- Sits behind the front bumper of a small delivery robot and softens a head-on bump into a wall.
- Datum: the middle of the rigid plate behind it; x forward, y across. That plate is flat, 110 mm wide and 20 mm high.
- In front is the bumper's skin, 2.5 mm of nylon. Its inner face lies at x = 20.5 for |y| up to 35, then curves back at a 300 mm radius, by 0.7 mm at |y| = 55.
- Energy to absorb: 7 J. The structure behind is meant for 800 N.
- It must recover after each bump, and must not rattle or drop out.
- Dry, 0 to 35 °C; 20 a year.

With so little depth, every millimetre has to work, so the block fills the whole space between plate and skin. If its force rises evenly, 7 J takes a stroke of 2 x 7/800 = 0.0175 m, or 17.5 mm, to stay within the structure's 800 N. But foam packs solid once it is squeezed by about 65%. Behind a skin at x = 20.5 there is room for a block of only 20.2 mm, which packs solid after 13.1 mm, so the force peaks at 2 x 7/0.0131 = 1070 N and overloads the structure by a third. Worse, the robot's lip below the bumper then stands only 8 mm behind the bumper's face, so a flat wall strikes that lip before the foam has taken up the 7 J. Moving the plate back would not cure this. So the designer of the bumper's skin is asked to move it forward by 12 mm (FRONT_BUMPER_X from 301 to 313), which puts its inner face at x = 32.5 and makes the robot 12 mm longer. The block is drawn to suit, 32.2 mm deep, and fits only behind the moved skin. It packs solid after 20.9 mm, and the wall reaches the lip after 20 mm, of which 0.3 mm is the gap to the skin: that leaves a stroke of 19.7 mm and a peak of 2 x 7/0.0197 = 711 N, within the structure's 800 N. Over 110 x 20 mm, 800 N is 0.36 MPa. The grade of foam has to be chosen by test to match that.

Closed-cell foam springs back and takes up no damp. The block is laser-cut from 20 mm sheet, with the sheet's thickness as its height, so the curved front is simply part of the cut outline. It follows the skin at 0.3 mm, so the skin is backed across the block's whole width from the start of a bump. The flat back gives the full 110 x 20 mm for glue.

CAD program (build123d, mm):

```python
"""Front foam.
Forward is -x here: the plate's front face lies at x = -278. The block's underside lies at z = 0, 10 mm below the plate's middle."""

from build123d import *

WHEELBASE = 360
AXLE_X = WHEELBASE / 2
WALL = 2.5
FRONT_BUMPER_X = 313  # the skin's designer is asked to move it here, 12 mm further forward than in the brief, to give the foam its stroke
REAR_BUMPER_X = 309
BUMPER_Y = 142
BUMPER_CORNERS = {-1: (9, 22), 1: (4, 16)}  # bow and corner radius at the nose and at the tail
NUMBER_W = 64


def block(x0, x1, y0, y1, z0, z1):
    """A box between the given faces."""
    return Solid.make_box(abs(x1 - x0), abs(y1 - y0), abs(z1 - z0), Plane((min(x0, x1), min(y0, y1), min(z0, z1))))


def outline(points):
    """A face through corners (x, y) or (x, y, radius)."""
    face = Face(Wire.make_polygon([p[:2] for p in points]))
    for p in points:
        if len(p) > 2:
            face = face.fillet_2d(p[2], [face.vertices().sort_by_distance((*p[:2], 0))[0]])
    return face if face.normal_at().Z > 0 else -face


def both_sides(half):
    """Corners of a shape that is symmetric about y = 0, from those of one half."""
    return [*half, *[(x, -y, *r) for x, y, *r in reversed(half) if y]]


FAR = 330  # beyond the bumper's outer face


def bumper_plan(end, inset):
    """A bumper's outline from above, at the nose (end = -1) or the tail (1)."""
    x, y = (FRONT_BUMPER_X if end < 0 else REAR_BUMPER_X) - inset, BUMPER_Y - inset
    bow, radius = BUMPER_CORNERS[end]
    return outline(both_sides([(end * x, NUMBER_W / 2 + 18, 300), (end * (x - bow), y, radius - inset), (end * AXLE_X, y)]))


STRUT_TO = 98
FOAM_Y = 55
FOAM_H = 20
FOAM_GAP = 0.3
end = -1

with BuildPart() as foam:
    extrude(bumper_plan(end, WALL + FOAM_GAP), FOAM_H)
    add(block(end * (AXLE_X + STRUT_TO), end * FAR, -FOAM_Y, FOAM_Y, 0, FOAM_H), mode=Mode.INTERSECT)

result = foam.part
```
